- Upper deck of a 7-inch quadcopter's body. It carries a 0.7 kg battery (42 N at full thrust) and an action camera.
- Datum: centreline, midway between the front and rear rotors; nose toward −y. All places repeat at −x.
- Arm tabs, 10.02 × 3 mm and 1.85 mm high, come from below: (26.73, −95.94) at −0.25°; (43.41, −37.76) at −31.75°; (38.49, 24.00) at 41.25°; (12.43, 78.63) at 9.75°. Each pushes lengthwise with 35 N.
- M3 standoffs: (29.5, −88.6), (41.8, −46), (35.4, 32.3), (16, 88.6).
- M2 camera cage screws: (13.5, −144.2), (13.5, −136). The cage blocks y < −148.5.
- Action camera: 28 mm square, on M3 press nuts of 4.4 mm.
- Also 20 mm straps, an XT60 plug and two SMA sockets.
- Propeller discs, 178 mm, at (131.5, −94.5) and (116, 94.5): stay 3 mm clear.
- Low price and mass; antennas close by. 1,000 a year.

The deck ties eight arm tabs together and carries the battery, and it must be cheap and must not screen antennas. Phenolic laminate does both. At 2 mm it just covers the tabs' height. It is drilled and routed with its inner face up, so the lead-ins are cut in the same set-up.

- **Tab slots:** 10 × 3.1 mm. The length is 0.02 mm under the tab's, so the 35 N meets no play; the width is free. Round reliefs let square tabs reach the slot's ends, and a 0.4 mm chamfer on the flanks helps eight tabs find their slots together.
- **Press nuts:** 4.2 mm holes grip the 4.4 mm knurl.
- **Battery:** three pairs of 25 × 4 mm slots pass the straps, and a 22 × 12 mm window passes the plug. A strap in the rear pair would run under that window and leave at most 3.5 mm of it open, so with the plug there the straps go through the front and middle pairs, and the battery must end ahead of the window.
- **Outline:** lobes reach out to the tabs and standoffs and draw in between them. It stays at least 4 mm outside the propeller discs.
- **Openings:** windows save mass between the loaded places. A chevron and three slots serve as vents.

The part in CadQuery (millimetres):

```python
"""Top plate. Drawn with its inner face up."""

import math

import cadquery as cq

PLATE_T = 2
STRUT_T = 3
TAB_PLAY = 0.1  # a slot is this much wider than the strut's sheet
SLOT_W = STRUT_T + TAB_PLAY
SLOT_LEAD = 0.4  # chamfer on the flanks of the tab slots, on the inner face
CORNER_R = 0.8  # smallest inside corner of a routed piece
M3_CLEAR = 3.2
M2_CLEAR = 2.2
NUT_SHANK_D = 4.4  # over the knurl
NUT_GRIP = 0.2  # the knurl is this much larger than its hole
FRONT_ARM = ((131.5, -94.5), -16)
REAR_ARM = ((116, 94.5), 25.5)
STRUT_SPREAD = 31.5  # between the two struts of an arm
STRUT_APEX = 7  # their centre lines cross this far beyond the rotor axis
TIP_TO_APEX = 26.5
STRUT_SPAN = 85  # to the middle of the tip tab
ROOT_TAB = 10
NOSE_Y = -148.3
NOSE = [(0, -143.2, 21), (10.8, NOSE_Y, 2), (16.5, NOSE_Y, 1), (21, -137, 8), (19.2, -123, 78), (21.7, -106.5, 2.5), (37, -105, 2.5)]
MIDDLE_LOBE = [(45.3, -55.3, 2.5), (56.8, -36.5, 2.5)]
REAR_LOBE = [(51.5, 25.3, 2.5), (37.7, 41, 2.5)]
TAIL = [(20.8, 95.4, 6), (0, 91, 55)]
TOP_HALF = [
    *NOSE, (37, -85, 3), (31.3, -77, 25), (31.3, -49, 3), *MIDDLE_LOBE, (42.3, -25, 4), (42.3, -15.5, 6.5), (33.5, -13.3, 3.5),
    (31.8, 3, 23), *REAR_LOBE, (31.5, 40.7, 3.5), (31.5, 55.3, 4), (24.4, 65, 24), *TAIL,
]
TAIL_POST_PITCH = 32
BODY_POSTS = [(29.5, -88.6), (41.8, -46), (35.4, 32.3), (TAIL_POST_PITCH / 2, 88.6)]
NOSE_WINDOW = [(6.6, -131.5, 2), (6.8, -120, 60), (8.4, -104.7, 2.5)]
TOP_CENTRE_WINDOWS = [
    [(15.2, -86.5, CORNER_R), (15.2, -78, 2), (0, -58.3, 1)],
    [(0, -41.8, 1), (11.4, -27, 1), (0, -17.7, 1)],
]
TOP_SIDE_WINDOWS = [
    [(15.3, -61.5, 1), (15.3, -38.8, 1), (6.4, -50.3, CORNER_R)],
    [(17.3, -14.4, 1), (17.3, 2.2, 1), (6.8, -6.1, CORNER_R)],
]
STRAP_SLOT, STRAP_X, STRAP_YS = (25, 4), 25.4, (-56.5, -6, 43.5)  # for 20 mm battery straps
ANTENNA_D, ANTENNA_AT = 7, (35, -21.5)  # SMA bulkhead socket
LEAD_WINDOW, LEAD_WINDOW_Y = (22, 12, 5.5), 38.5  # passes an XT60 battery plug
VENT_W = 2.2
CHEVRON = [(8.7, 21.8), (0, 10.5)]  # vent
CHEVRON_HOLE_Y = 19.8
VENT_L, VENT_Y, VENT_PITCH = 21, 60.3, 4.7
ACTION_CAMERA, ACTION_CAMERA_Y = 28, -116.2  # 28 x 28 M3 action camera mount
CHEEK_X = 13.5
CAGE_SCREW_YS = (-144.2, -136)


def mirrored(half):
    """The whole list of corners or places from its +x half."""
    return [*half, *((-x, *rest) for x, *rest in reversed(half) if x)]


def rounded(corners):
    """A polygon from corners (x, y, radius)."""
    outline = cq.Wire.makePolygon([cq.Vector(x, y, 0) for x, y, _ in corners], close=True)
    shape = cq.Sketch().face(outline)
    for x, y, radius in corners:
        if radius:
            shape = shape.reset().vertices(cq.NearestToPointSelector((x, y, 0))).fillet(radius)
    return shape.reset()


def both_sides(corners):
    """A rounded polygon and its twin across the centre line."""
    return [rounded([(side * x, y, radius) for x, y, radius in corners]) for side in (1, -1)]


def tab_slot(tab):
    """The slot for a strut's tab, with a round relief in each corner."""
    x, y = tab / 2, SLOT_W / 2
    return (
        cq.Workplane()
        .moveTo(x, -y)
        .lineTo(x, y)
        .threePointArc((x - CORNER_R, y + CORNER_R), (x - 2 * CORNER_R, y))
        .lineTo(-x + 2 * CORNER_R, y)
        .threePointArc((-x + CORNER_R, y + CORNER_R), (-x, y))
        .lineTo(-x, -y)
        .threePointArc((-x + CORNER_R, -y - CORNER_R), (-x + 2 * CORNER_R, -y))
        .lineTo(x - 2 * CORNER_R, -y)
        .threePointArc((x - CORNER_R, -y - CORNER_R), (x, -y))
        .close()
        .extrude(PLATE_T)
    )


def slot_mouth():
    """The lead-in of a body plate's slot, from relief to relief."""
    half = [(SLOT_W / 2 - SLOT_LEAD, PLATE_T - 2 * SLOT_LEAD), (SLOT_W / 2 + SLOT_LEAD, PLATE_T)]
    return cq.Workplane("YZ").polyline(mirrored(half)).close().extrude(ROOT_TAB / 2 - CORNER_R, both=True)


def arm_place(arm, side):
    (x, y), angle = arm
    return cq.Location((side * x, y, 0), (0, 0, 1), angle if side > 0 else 180 - angle)


ARMS = [arm_place(arm, side) for arm in (FRONT_ARM, REAR_ARM) for side in (1, -1)]
TIPS = [
    cq.Location((STRUT_APEX, 0, 0), (0, 0, 1), hand * STRUT_SPREAD / 2) * cq.Location((-TIP_TO_APEX, 0, 0))
    for hand in (1, -1)
]
ROOTS = [arm * tip * cq.Location((-STRUT_SPAN, 0, 0)) for arm in ARMS for tip in TIPS]
CAGE_SCREWS = mirrored([(CHEEK_X, y) for y in CAGE_SCREW_YS])
PRESS_NUTS = mirrored([(ACTION_CAMERA / 2, ACTION_CAMERA_Y + way * ACTION_CAMERA / 2) for way in (-1, 1)])


def body_plate(half, windows):
    """The plate's outline, centre windows, the slots for the struts' tabs and the screw holes."""
    outline, *openings = [rounded(mirrored(corners)) for corners in (half, NOSE_WINDOW, *windows)]
    plate = (
        cq.Workplane()
        .placeSketch(outline)
        .extrude(PLATE_T)
        .cut(cq.Workplane().placeSketch(*openings).extrude(PLATE_T))
        .pushPoints(mirrored(BODY_POSTS))
        .circle(M3_CLEAR / 2)
        .cutBlind(PLATE_T)
        .pushPoints(CAGE_SCREWS)
        .circle(M2_CLEAR / 2)
        .cutBlind(PLATE_T)
    )
    slot, mouth = tab_slot(ROOT_TAB).val(), slot_mouth().val()
    for root in ROOTS:
        plate = plate.cut(slot.moved(root)).cut(mouth.moved(root))
    return plate


side_windows = [face for corners in TOP_SIDE_WINDOWS for face in both_sides(corners)]
lead_l, lead_w, lead_r = LEAD_WINDOW
lead_window = cq.Sketch().push([(0, LEAD_WINDOW_Y)]).rect(lead_l, lead_w).reset().vertices().fillet(lead_r).reset()

# centre line of the chevron vent, with its bend rounded to VENT_W
(chevron_x, chevron_top), (_, chevron_tip) = CHEVRON
half_angle = math.atan2(chevron_x, chevron_top - chevron_tip)
bend_l = VENT_W / math.tan(half_angle)
bend_x, bend_y = bend_l * math.sin(half_angle), chevron_tip + bend_l * math.cos(half_angle)
bend_bottom = chevron_tip + VENT_W / math.sin(half_angle) - VENT_W
chevron = (
    cq.Workplane()
    .moveTo(chevron_x, chevron_top)
    .lineTo(bend_x, bend_y)
    .threePointArc((0, bend_bottom), (-bend_x, bend_y))
    .lineTo(-chevron_x, chevron_top)
    .offset2D(VENT_W / 2)
    .extrude(PLATE_T)
)

plate = (
    body_plate(TOP_HALF, TOP_CENTRE_WINDOWS)
    .cut(cq.Workplane().placeSketch(*side_windows, lead_window).extrude(PLATE_T))
    .cut(chevron)
    .pushPoints(mirrored([(STRAP_X, y) for y in STRAP_YS]))
    .slot2D(*STRAP_SLOT, 90)
    .cutBlind(PLATE_T)
    .pushPoints(mirrored([ANTENNA_AT]))
    .circle(ANTENNA_D / 2)
    .cutBlind(PLATE_T)
    .pushPoints([(0, VENT_Y + i * VENT_PITCH) for i in (-1, 0, 1)])
    .slot2D(VENT_L, VENT_W)
    .cutBlind(PLATE_T)
    .pushPoints([(0, CHEVRON_HOLE_Y)])
    .circle(M3_CLEAR / 2)
    .cutBlind(PLATE_T)
    .pushPoints(PRESS_NUTS)
    .circle((NUT_SHANK_D - NUT_GRIP) / 2)
    .cutBlind(PLATE_T)
)

result = plate
```
